- A swinging arm carries each drive wheel of a 60 kg indoor robot. Design the arm; 500 a year.
- Datum: on the floor under the wheel axle, in the arm's middle plane; z up.
- Axle: 16 mm, centre at z = 85, with level flats 14 mm apart. A cap, 35 mm wide and 60 long, clamps it from above by four M8 screws at 9 mm to each side and 20 mm ahead and behind.
- Pivot: 12 mm pin, 99 mm ahead, z = 45, in a clevis 37.4 mm wide inside, whose web is at z = 86. Two flanged bushes, 14 mm outside, 11 mm long, flange 1 mm.
- Travel: 5.75° each way. On the way down, a rubber foot 142 mm ahead, face at z = 86, must end it.
- A brake plate lies against the outer side, 17.5 mm from the middle.
- Loads: 295 N up at the tyre, 72 mm outboard; 12 N m motor torque. The spring presses straight down over the axle.

The spring acts over the axle, so the arm carries little plain bending. Its real load is twist: 295 N × 72 mm = 21 N m from the offset tyre. A solid bar resists that well, so I mill it from 6061-T6.

The arm is 35 mm wide. It meets the brake plate on one side, and with both bush flanges it leaves 0.4 mm of play in the clevis. The bushes' middles are 24 mm apart, so the twist loads each with about 885 N, or 5.7 MPa on its seat.

The main beam runs from z = 56 to 81. A keel drops to z = 32 round the low pivot and leaves 6 mm of metal under the 14 mm reamed bore, whose mouths are chamfered for the bushes.

A slot 16.2 mm wide and 3 mm deep seats the axle's lower flat and takes the motor's torque. Four 9 mm holes pass the clamp screws. Ahead of the pivot, a 13 mm thick tail rises to meet the rubber foot as the wheel drops.

CAD program (CadQuery, mm):

```python
"""Wheel arm."""

import cadquery as cq

LEAD_IN = 0.5  # chamfer of the pivot bore's mouths
WHEEL_R = 85
AXLE_D = 16
AXLE_AF = 14
ARM_W = 35
ARM_Z = (56, 81)
ARM_TAIL = -151
ARM_EYE = 13
PIVOT = (-99, 45)
BUSH_D = 14
CLAMP_L = 60
CLAMP_BOLTS = (18, 40)

AXLE_SLOT = AXLE_D + 0.2

(low, high), (y, z) = ARM_Z, PIVOT

# Its keel reaches down to the pivot; its tail meets the drop stop.
arm = (
    cq.Workplane("YZ")
    .polyline([
        (ARM_TAIL, high),
        (ARM_TAIL, high - ARM_EYE),
        (y - ARM_EYE, z - ARM_EYE),
        (y + ARM_EYE, z - ARM_EYE),
        (-45, low),
        (CLAMP_L / 2, low),
        (CLAMP_L / 2, high),
    ])
    .close()
    .extrude(ARM_W / 2, both=True)
)
arm = arm.edges("|X").edges("<Z").fillet(15)
arm = arm.edges("|X").edges(cq.selectors.NearestToPointSelector((0, -45, low))).fillet(25)

axle_slot = cq.Workplane("XY", origin=(0, 0, WHEEL_R - AXLE_AF / 2)).box(
    2 * ARM_W, AXLE_SLOT, AXLE_AF / 2, centered=(True, True, False)
)
arm = arm.cut(axle_slot)

arm = (
    arm.copyWorkplane(cq.Workplane("XY", origin=(0, 0, high)))
    .rarray(*CLAMP_BOLTS, 2, 2)
    .hole(9)
)
arm = (
    arm.copyWorkplane(cq.Workplane("YZ", origin=(ARM_W / 2, 0, 0)))
    .pushPoints([PIVOT])
    .hole(BUSH_D)
)
arm = (
    arm.faces("<X or >X")
    .edges("%CIRCLE")
    .edges(cq.selectors.RadiusNthSelector(0))
    .chamfer(LEAD_IN)
)

result = arm
```
